Users of a laser welding table clamp their fixtures to this part, and change them often. It rides on the table's upper carriage. Datum: centre of its underside.

Requirements:
- Fixture screws are M6 on a 25 mm grid, over at least 300 × 200 mm.
- The carriage offers two flat lands, 130 mm long in y, from x = ±48 to ±64. M6 threads lie at (±56, ±56), and 5 mm dowels at (56, -10) and (-56, 10) stand out 6 mm. Between the lands, from x = -46 to 46, the slide's cover lies 5 mm below them and its screw heads 2.8 mm; it stays still while the carriage moves in y.
- Nothing may stand above the top face.
- Work and fixture weigh 30 kg and may sit along an edge; sag there should stay under 0.2 mm.
- Weld spatter, dropped tools, frequent screwing.
- The part moves with the work, so low mass helps.
- 120 a year.

A moving plate with many threads suggests aluminium: 6061-T6, 400 × 300 × 12 mm, about 3.7 kg, milled and drilled from both faces.

The grid has 15 by 11 places. Four of them, at (±50, ±50), would lie 8.5 mm from the mounting screws and are left out, so 161 M6 holes remain. They are tapped right through, with 11 mm or 1.8 diameters of full thread, and countersunk 0.5 mm on both faces, which helps screws start and leaves no raised burr.

The through holes don't stop a fixture screw that is too long. In the six holes at (±50, 0) and (±50, ±25) it presses on the lands and lifts the plate; in those at x = 0 and ±25 it can strike the slide's cover as the table moves. Screws may enter the plate by 12 mm at most, so M6 MAX 12 is engraved 0.3 mm deep in its top face, in the margin at y = -139, clear of the holes. The mark only warns: users must still choose each screw to suit the thickness of the clamp.

The mounting screws sink into counterbores 6.5 mm deep. Two blind holes of 5.02 mm fit the dowels from below, so the grid returns to its place after removal.

The plate overhangs its lands by 136 mm at each side. With 300 N spread along that edge, it sags about 0.08 mm if the lands hold it rigidly and 0.16 mm if they only support it, and the stress in the first row of holes is about 7 MPa.

The model, in build123d:

```python
"""Fixture plate."""

import math
from build123d import *

Z = Vector(0, 0, 1)
CUT = Mode.SUBTRACT
SIDES = (-1, 1)


def grid(us, vs):
    return [(u, v) for u in us for v in vs]


def corners(u, v, about=(0, 0)):
    return [(about[0] + i * u, about[1] + j * v) for i in SIDES for j in SIDES]


def row(middle, pitch, count):
    return [middle + pitch * (k - (count - 1) / 2) for k in range(count)]


def at_z(z, pattern):
    return [(x, y, z) for x, y in pattern]


def moved(place, pattern):
    return [tuple((place * Pos(*p)).position)[:2] for p in pattern]


PITCH = {3: 0.5, 4: 0.7, 5: 0.8, 6: 1, 8: 1.25, 10: 1.5, 12: 1.75, 16: 2}
CLEAR = {3: 3.4, 4: 4.5, 5: 5.5, 6: 6.6, 8: 9, 10: 11, 12: 13.5}
SINK = {3: 6.5, 4: 7.6, 5: 9.5, 6: 11, 8: 15, 10: 18}
DOWEL, DOWEL_LONG, DOWEL_IN, LEAD_IN = 5, 16, 10, 0.5  # ISO 2338
PRESSED, SLIP = DOWEL - 0.02, DOWEL + 0.02
MOUNT = 56
WING_DOWELS = [(-10, -MOUNT), (10, MOUNT)]
FIXTURE_SEAT = Rot(Z=-90)
FIXTURE, FIXTURE_PITCH = (400, 300, 12), 25
MARK, MARK_AT, MARK_PITCH, MARK_LINE, MARK_DEEP = "M6 MAX 12", (0, -139), 7, 0.8, 0.3  # how far a screw may enter
STROKES = {  # of each letter about its middle, as (x, y, x, y) from end to end
    "M": [(-2, -4, -2, 4), (-2, 4, 2, 4), (2, 4, 2, -4), (0, 4, 0, 0)],
    "6": [(2, 4, -2, 4), (-2, 4, -2, -4), (-2, -4, 2, -4), (2, -4, 2, 0), (2, 0, -2, 0)],
    "A": [(-2, -4, -2, 4), (-2, 4, 2, 4), (2, 4, 2, -4), (-2, 0, 2, 0)],
    "X": [(-2, -4, 2, 4), (-2, 4, 2, -4)],
    "1": [(0, -4, 0, 4)],
    "2": [(-2, 4, 2, 4), (2, 4, 2, 0), (2, 0, -2, 0), (-2, 0, -2, -4), (-2, -4, 2, -4)],
    " ": [],
}


def seat(at, way=Z, x_dir=None):
    return Location(Plane(at, x_dir=x_dir, z_dir=way))


def level(z):
    return Plane.XY.offset(z)


def rounds(points, way, d, length, mode=Mode.ADD):
    with Locations(*(seat(p, way) for p in points)):
        Cylinder(d / 2, length, align=(Align.CENTER, Align.CENTER, Align.MIN), mode=mode)


def drill(points, way, d, depth):
    rounds(points, way, d, depth, CUT)


def tap(points, way, m, depth, blind=False):
    """A thread at its major diameter; the core hole of a blind one runs three pitches deeper."""
    drill(points, way, m, depth)
    if blind:
        drill(points, way, round(m - PITCH[m], 1), depth + 3 * PITCH[m])


def counterbore(points, way, m, head, depth):
    drill(points, way, CLEAR[m], depth)
    drill(points, way, SINK[m], head)


def lead_in(points, way, d):
    with Locations(*(seat(p, way) for p in points)):
        Cone(d / 2 + LEAD_IN, d / 2, LEAD_IN, align=(Align.CENTER, Align.CENTER, Align.MIN), mode=CUT)


def seat_bore(points, way, d, depth):
    drill(points, way, d, depth)
    lead_in(points, way, d)


def dowel_holes(points, way, d):
    """A blind reamed hole, PRESSED or SLIP; its core hole runs 1 deeper."""
    depth = DOWEL_IN if d == PRESSED else DOWEL_LONG - DOWEL_IN + 0.5
    seat_bore(points, way, d, depth)
    drill(points, way, DOWEL - 0.2, depth + 1)


def pads(plane, centres, size, depth, radius=0, mode=Mode.ADD):
    """Rectangles or slots, extruded from a plane."""
    with BuildSketch(plane) as sketch:
        with Locations(*centres):
            if 2 * radius >= min(size):
                SlotOverall(max(size), min(size), rotation=90 * (size[1] > size[0]))
            elif radius:
                RectangleRounded(*size, radius)
            else:
                Rectangle(*size)
    extrude(sketch.sketch, abs(depth), dir=plane.z_dir * math.copysign(1, depth), mode=mode)


def engrave(text, at, z):
    """A line of letters about a point, cut down from height z."""
    with BuildSketch(level(z)) as sketch:
        for x, letter in zip(row(at[0], MARK_PITCH, len(text)), text):
            for x1, y1, x2, y2 in STROKES[letter]:
                with Locations((x + (x1 + x2) / 2, at[1] + (y1 + y2) / 2)):
                    Rectangle(math.hypot(x2 - x1, y2 - y1) + MARK_LINE, MARK_LINE, rotation=math.degrees(math.atan2(y2 - y1, x2 - x1)))
    extrude(sketch.sketch, MARK_DEEP, dir=-Z, mode=CUT)


with BuildPart() as plate:
    pads(level(0), [(0, 0)], FIXTURE[:2], FIXTURE[2], 4)
    holes = [p for p in grid(row(0, FIXTURE_PITCH, 15), row(0, FIXTURE_PITCH, 11)) if math.dist(map(abs, p), (MOUNT, MOUNT)) > 12]
    tap(at_z(FIXTURE[2], holes), -Z, 6, FIXTURE[2])
    lead_in(at_z(FIXTURE[2], holes), -Z, 6)
    lead_in(at_z(0, holes), Z, 6)
    counterbore(at_z(FIXTURE[2], corners(MOUNT, MOUNT)), -Z, 6, 6.5, FIXTURE[2])
    lead_in(at_z(FIXTURE[2], corners(MOUNT, MOUNT)), -Z, SINK[6])
    dowel_holes(at_z(0, moved(FIXTURE_SEAT.inverse(), WING_DOWELS)), Z, SLIP)
    engrave(MARK, MARK_AT, FIXTURE[2])

result = plate.part
```
